The forearm is the fixed shell between a robot's elbow and its turning wrist. A Ø94 mm tube turns inside it along the same axis and carries the wrist. Lengths count forward from the elbow's seat.

- Elbow side: a Ø182 pilot bore, 3 deep, and six M8 screws on Ø156 that come from the elbow.
- Front: a ball bearing 100 × 125 × 13 for the tube at 352 to 365, then a shaft seal 132 × 140 × 6. The wrist turns from 383 onward.
- Cables arrive at the side through an M36 × 1.5 fitting, seated 148 forward and 104 from the axis. A bundle up to 16 thick runs back inside to an opening in the elbow's wall, 68 from the axis on that side.
- One M10 × 1 port for purge air.
- The wrist's rear face has half of a zero mark at its rim: a slot 3 wide and 4 deep, opposite the cable fitting when the wrist stands at zero. The shell's front end needs the other half.
- Up to 800 N m of bending at the elbow, and about 400 N on the bearing.
- Workshop with dust and spatter; 200 a year.

A shell with a taper, a side boss and inner screw pads is a natural cored casting, and 200 a year suits sand moulds. I choose A356, as the elbow has to carry this weight.

The shell narrows from Ø178 to Ø140 with a 7 mm wall. At the thin end, even the full 800 N m gives only 9 MPa, so the wall is set by casting and not by strength. Where the cables enter, 27 mm stays free between wall and turning tube, enough for the 16 mm bundle.

The rear spigot is Ø181.88, an easy fit in the pilot, and six inner pads take M8 threads 18 deep. At the front, the bearing's bore is cut 0.02 under size, because only its seat holds the outer ring. The aluminium outgrows the steel ring by that 0.02 once both are some 18 °C warmer, so in a warm arm the press fit alone no longer grips. I therefore have the ring glued in as well, with retaining compound on the degreased seat. The compound must stay out of the balls and cure before the tube goes in, and a later change of bearing needs heat to loosen it. The seal's Ø140 bore lies in front of it. The cable boss gives the M36 thread 13 mm of depth and at least 10 mm of metal around it.

Only the two ends, the inlet and the air port are machined; the rest is painted.

The model, in FreeCAD:

```python
"""Forearm. x runs forward along the tube's axis, from the axis on which the elbow bends; the elbow's seat lies at x = 67. The cables enter on the -y side."""

import math
import FreeCAD as App
import Part
from FreeCAD import Vector

O, X, Y, Z = Vector(0, 0, 0), Vector(1, 0, 0), Vector(0, 1, 0), Vector(0, 0, 1)
DRAFT, STOCK = 1.2, 3  # on sand castings
LARGE_FIT = 0.12
PRESS = 0.02  # comes off a bore in aluminium for a bearing that only its seat holds; retaining compound keeps the ring fast when warm
LEAD = 0.5  # lead-in chamfer


def outline(corners, at, u, v):
    """A face drawn from a point along u and v; corners are (u, v) or (u, v, radius)."""
    points = [at + u * c[0] + v * c[1] for c in corners]
    path = []
    for before, p, after, c in zip(points[-1:] + points, points, points[1:] + points[:1], corners):
        if len(c) > 2:
            a, b = (before - p).normalize(), (after - p).normalize()
            half = a.getAngle(b) / 2
            reach = c[2] / math.tan(half)
            middle = p + (a + b).normalize() * (c[2] / math.sin(half) - c[2])
            path.append((p + a * reach, middle, p + b * reach))
        else:
            path.append((p,))
    edges = []
    for here, there in zip(path, path[1:] + path[:1]):
        if len(here) == 3:
            edges.append(Part.Arc(*here).toShape())
        edges.append(Part.makeLine(here[-1], there[0]))
    return Part.Face(Part.Wire(edges))


def turned(profile, at, way, side=Z):
    """Revolves corners of (radius, height) about an axis; the seam lies on the given side."""
    return outline(profile, at, side, way).revolve(at, way, 360)


def roof(at, way):
    """What lies beyond a ridge in the parting plane y = 0; cutting it off gives an end face draft in both halves."""
    drop = 400 * math.tan(math.radians(DRAFT))
    corners = [(0, 0), (400, -drop), (400, 200), (-400, 200), (-400, -drop)]
    return outline(corners, at - Z * 500, Y, way).extrude(Z * 1000)


def facing(at, way, size, inner=0, stock=STOCK):
    """A milled round face (size is a diameter); inner is left uncut, as a hole or a spigot."""
    waste = Part.makeCylinder(size / 2, stock + 1, at, way)
    if inner:
        waste = waste.cut(Part.makeCylinder(inner / 2, stock + 1, at, way))
    return waste


def bore(at, way, d, depth, lead=LEAD):
    """A round seat with a flat floor and a lead-in."""
    r = d / 2
    mouth = [(r, -lead), (r + lead, 0)] if lead else [(r, 0)]
    return turned([(0, 0), (0, -depth), (r, -depth)] + mouth, at, way)


def notch(at, way, out, length, depth=4, width=3):
    """Half of a zero mark: a slot that runs in from a rim. At the axis's zero, a gauge blade drops into both halves."""
    side = way.cross(out) * (width / 2)
    start = at + way
    end = start + out * length
    slot = Part.Wire([
        Part.Arc(start + side, start - out * (width / 2), start - side).toShape(),
        Part.makeLine(start - side, end - side),
        Part.makeLine(end - side, end + side),
        Part.makeLine(end + side, start + side)])
    return Part.Face(slot).extrude(way * -(depth + 1))


def six(shape):
    """Six copies, evenly spaced about the tube's axis."""
    return [shape.rotated(O, X, 60 * k) for k in range(6)]


ELBOW_FRONT = X * 70
FOREARM_PILOT = 182
FOREARM_SPOT = ELBOW_FRONT - X * 16 + Z * 78  # the first of six
ROOT, MOUTH = ELBOW_FRONT - X * 3, X * 450
LIP = MOUTH - X  # the wrist turns clear of it
FRONT_BEARING = (100, 125, 13)
ROLL_SEAL = (132, 140, 6)
FOREARM_INLET = Vector(215, -104, 0)
FOREARM_VENT = Vector(138, -91, 26)  # plugged; purge air can be let in here
FOREARM_CUTS = [
    facing(ROOT, X * -1, 230, 104, 5),
    facing(ROOT + X * 5, X * -1, FOREARM_PILOT + 40, FOREARM_PILOT - LARGE_FIT, 5),
    *six(bore(FOREARM_SPOT + X * 13, X * -1, 8, 18, 0)),
    facing(LIP, X, 210, 74, 5),
    bore(LIP, X, ROLL_SEAL[1], 6.5),
    bore(LIP - X * 6.5, X, 135, 10.5, 0),
    bore(MOUTH - X * 18, X, FRONT_BEARING[1] - PRESS, 14),
    facing(FOREARM_INLET, Y * -1, 70),
    bore(FOREARM_INLET, Y * -1, 36, 14, 0),
    facing(FOREARM_VENT, Y * -1, 36),
    bore(FOREARM_VENT, Y * -1, 10, 18, 0),
    notch(LIP + Y * 73.5, X, Y, 4)]


def forearm_skin():
    blister = outline([(-10, 0), (-72, 0), (-72, 54, 28), (-10, 55.5)], X * 380, Y, Z).extrude(X * 80)
    blister = blister.cut(roof(X * 395, X * -1))
    # the tube's seam runs under the blister
    skin = turned([(0, 55), (94, 55), (94, 78, 4), (89, 86, 20), (70, 405, 60), (75, 428, 20), (75, 460), (0, 460)],
                  O, X, Vector(0, -0.8, 0.6))
    skin = skin.fuse(blister)
    skin = skin.cut(roof(ROOT - X * 5, X * -1))
    skin = skin.cut(roof(LIP + X * 5, X))
    skin = skin.fuse(turned([(0, -50), (36, -50), (35, -12, 3), (29, -12), (28, STOCK), (0, STOCK)], FOREARM_INLET, Y * -1, X))
    # round the seam between the inlet's boss and the tube
    seam = [e for e in skin.Edges if e.Vertexes and all(
        math.hypot(v.X - FOREARM_INLET.x, v.Z) < 37 and -87 < v.Y < -70 for v in e.Vertexes)]
    skin = skin.makeFillet(6, seam)
    return skin.fuse(turned([(0, -20), (12.5, -20), (12, STOCK), (0, STOCK)], FOREARM_VENT, Y * -1, X))


def forearm_core():
    core = turned([(0, 20), (82, 20), (82, 86), (63, 400), (60, 410), (60, 500), (0, 500)], O, X)
    core = core.cut(roof(X * 30, X * -1))
    core = core.cut(roof(X * 490, X))
    for boss in six(Part.makeCone(11, 7, 45, FOREARM_SPOT + X * 10, X)):
        core = core.cut(boss)
    return core.fuse(turned([(0, -60), (27, -60), (27, -22, 6), (19, -13), (0, -13)], FOREARM_INLET, Y * -1, X))


casting = forearm_skin().cut(forearm_core())
for waste in FOREARM_CUTS:
    casting = casting.cut(waste)

result = casting.removeSplitter()
Part.show(result)
```
